A servo gearhead steers a truck's drive wheel through an open gear pair. Please design the small gear.

The large one has 95 teeth of module 3, 20° pressure angle, in tempered steel, and its axis is 171 mm away. The gearhead's shaft points down: 20 mm diameter, with a 6 x 6 x 25 key and a 28 mm shoulder. Taking that shoulder as zero, the large gear's teeth lie from 2 to 28 mm below it and the shaft ends at 29 mm, with an M6 thread in its end for a 28 mm washer.

Peak torque on the shaft is 113 N·m. The wheel swings 95° each way, all day, and reverses constantly. The teeth are greased but stand open to warehouse dust. We build 150 trucks a year.

At module 3, a centre distance of 171 mm makes 114 teeth in all, so this gear has 19. It turns five times as fast as the large one, which makes 2.6 turns in a full swing of 190°, so each of its teeth meshes two or three times while a tooth of the large one meshes once. It is therefore hobbed from 16MnCr5 and case-hardened, against a tempered partner.

At 113 N·m the teeth carry 113 / 0.0285 = 4 kN. Over the 26 mm that mesh, that bends them to about 160 MPa, which suits hardened teeth.

The gear is 30 mm long. It covers its partner by 2 mm at each end, and it stands 1 mm past the shaft's end, so the washer clamps the gear and not the shaft.

The bore is ground after hardening, so that the teeth run true. A broached keyway takes the torque and leaves almost 12 mm of steel up to the tooth roots.

The model, in CadQuery:

```python
"""Steering pinion. Z points up; z = 0 is the gear's lower end, 30 mm below the shaft's shoulder."""

import math
import cadquery as cq

STEER_MODULE = 3
STEER_TEETH = 19
STEER_PINION_H, STEER_SHAFT = 30, 20
BACKLASH = 0.08  # in modules, on each gear


def gear_face(module, teeth):
    """Involute teeth of 20 degrees, the first on +X."""
    pitch, pressure = module * teeth / 2, math.radians(20)
    base, tip, root = pitch * math.cos(pressure), pitch + module, pitch - 1.25 * module
    involute = lambda a: math.tan(a) - a
    half = lambda r: (math.pi / 2 - BACKLASH) / teeth + involute(pressure) - involute(math.acos(min(base / r, 1)))
    point = lambda r, a: (r * math.cos(a), r * math.sin(a))
    low, step = max(base, root), 2 * math.pi / teeth
    middle = low + 0.4 * (tip - low)
    face = cq.Workplane("XY").moveTo(*point(root, -half(low)))
    for k in range(teeth):
        a = k * step
        if root < low:
            face = face.lineTo(*point(low, a - half(low)))
        face = (
            face.threePointArc(point(middle, a - half(middle)), point(tip, a - half(tip)))
            .lineTo(*point(tip, a + half(tip)))
            .threePointArc(point(middle, a + half(middle)), point(low, a + half(low)))
        )
        if root < low:
            face = face.lineTo(*point(root, a + half(low)))
        if k < teeth - 1:
            face = face.lineTo(*point(root, a + step - half(low)))
    return face.close()


STEER_KEY = 6  # width

bore = (
    cq.Workplane("XZ")
    .polyline([
        (0, 0),
        (STEER_SHAFT / 2 + 0.5, 0),
        (STEER_SHAFT / 2, 0.5),
        (STEER_SHAFT / 2, STEER_PINION_H - 0.5),
        (STEER_SHAFT / 2 + 0.5, STEER_PINION_H),
        (0, STEER_PINION_H),
    ])
    .close()
    .revolve(360, (0, 0), (0, 1))
)
keyway = cq.Workplane("XY").box(
    STEER_SHAFT / 2 + 2.8, STEER_KEY, STEER_PINION_H, centered=(False, True, False)
)

result = gear_face(STEER_MODULE, STEER_TEETH).extrude(STEER_PINION_H).cut(bore).cut(keyway)
```
